- The pivot on which a mower's swinging knife hangs below its rotating carrier.
- Carrier: 8 mm thick, with a reamed 16 mm hole. Its lower face is the datum.
- Knife: 4 mm thick, with a 22.3 mm hole. It must swing freely after the bolt is tight, and must not drop off.
- Bolt: M10, from below, with a 22 mm flange under its head. Its nut sits on the carrier's upper face.
- Load: 3.6 kN outward at 2,800 rpm, with shocks when the knife strikes a stone. The bolt should only clamp, not take this pull.
- Grit and wet clippings reach the pivot.
- Two per mower, so 800 a year.

To keep the pull off the bolt, the bush needs its own seat in the carrier. A spigot of 15.94 mm fits the reamed hole with 0.06 mm play. Round the 10.2 mm bolt hole it has 103 mm² of steel at the groove by its shoulder, so 3.6 kN shears it with 35 MPa, which is low. It is 7.5 mm long, 0.5 mm less than the carrier, so the nut clamps the carrier and not the spigot's end.

Below it the journal is 22 mm across and 4.4 mm long. Its shoulder is clamped against the carrier, and the 4 mm knife keeps 0.4 mm of play however tight the bolt is. A flange 34 mm across and 3 mm thick carries the knife and spreads the bolt head's force.

Grit would wear soft steel, so I turn it from C45 and harden it to about 45 HRC. The spigot is ground afterwards, because hardening moves its size.

Three corners would do harm if they were plain:

- The bolt has a radius of at least 0.4 mm under its head, and a plain hole would leave it only 0.1 mm. The head would ride on the hard edge, which would notch the bolt at the root of its head, where stress is concentrated. So the hole has a 1 mm chamfer at the flange's lower face.
- A grinding wheel leaves a radius where the spigot meets the shoulder, and that would hold the shoulder off the carrier. So the spigot has a groove there, 2 mm wide and 0.3 mm deep, with 0.3 mm corner radii. The carrier then bears on 5 mm of the spigot, with 45 MPa, which is low.
- A turning tool leaves a radius, often 0.4 mm, where the journal meets the flange. The pull holds the knife's hole against the journal, so the hole's edge would climb that radius and take up the 0.4 mm of play. So the journal has a groove there, 1 mm wide and 0.3 mm deep, with 0.3 mm corner radii. The knife then bears on 3 mm of the journal, with 55 MPa, which is low too.

The model, in CadQuery:

```python
"""Knife bush. Its spigot sits in the carrier, its shoulder is clamped under it, and the knife lies on its flange.
z points up from the flange's upper face; the carrier's lower face, the datum, lies at z = 4.4."""

import cadquery as cq

KNIFE_T = 4
CARRIER_T = 8
KNIFE_BUSH_D, KNIFE_FLANGE_D, KNIFE_FLANGE_T, KNIFE_PLAY = 22, 34, 3, 0.4
SPIGOT_D, SPIGOT_PLAY, SPIGOT_L = 16, 0.06, CARRIER_T - 0.5  # the spigot takes the knife's pull in the carrier
HOLE_CHAMFER = 1  # room for the radius under the bolt's head
SPIGOT_GROOVE, JOURNAL_GROOVE, GROOVE_DEEP = 2, 1, 0.3  # two widths and their depth, which is also the corner radius


def groove(radius, z, width):
    """The corners of a groove in a cylinder of this radius, from the face at z upward; its upper end slopes at 45 degrees."""
    floor = radius - GROOVE_DEEP
    return (floor, z), (floor, z + width - GROOVE_DEEP), (radius, z + width)


KNIFE_BUSH_L = KNIFE_T + KNIFE_PLAY

r, flange, spigot, top = KNIFE_BUSH_D / 2, KNIFE_FLANGE_D / 2, (SPIGOT_D - SPIGOT_PLAY) / 2, KNIFE_BUSH_L + SPIGOT_L
floors = (r - GROOVE_DEEP, spigot - GROOVE_DEEP)

result = (
    cq.Workplane("XZ")
    .polyline([
        (5.1, HOLE_CHAMFER - KNIFE_FLANGE_T), (5.1 + HOLE_CHAMFER, -KNIFE_FLANGE_T), (flange, -KNIFE_FLANGE_T), (flange, 0),
        *groove(r, 0, JOURNAL_GROOVE), (r, KNIFE_BUSH_L),
        *groove(spigot, KNIFE_BUSH_L, SPIGOT_GROOVE), (spigot, top - 0.5), (spigot - 0.5, top), (5.1, top),
    ])
    .close()
    .revolve(360, (0, 0, 0), (0, 1, 0))
    # the corners at the floors of both grooves
    .edges("%CIRCLE")
    .filter(lambda e: any(abs(e.radius() - floor) < 1e-3 for floor in floors))
    .fillet(GROOVE_DEEP)
)
```
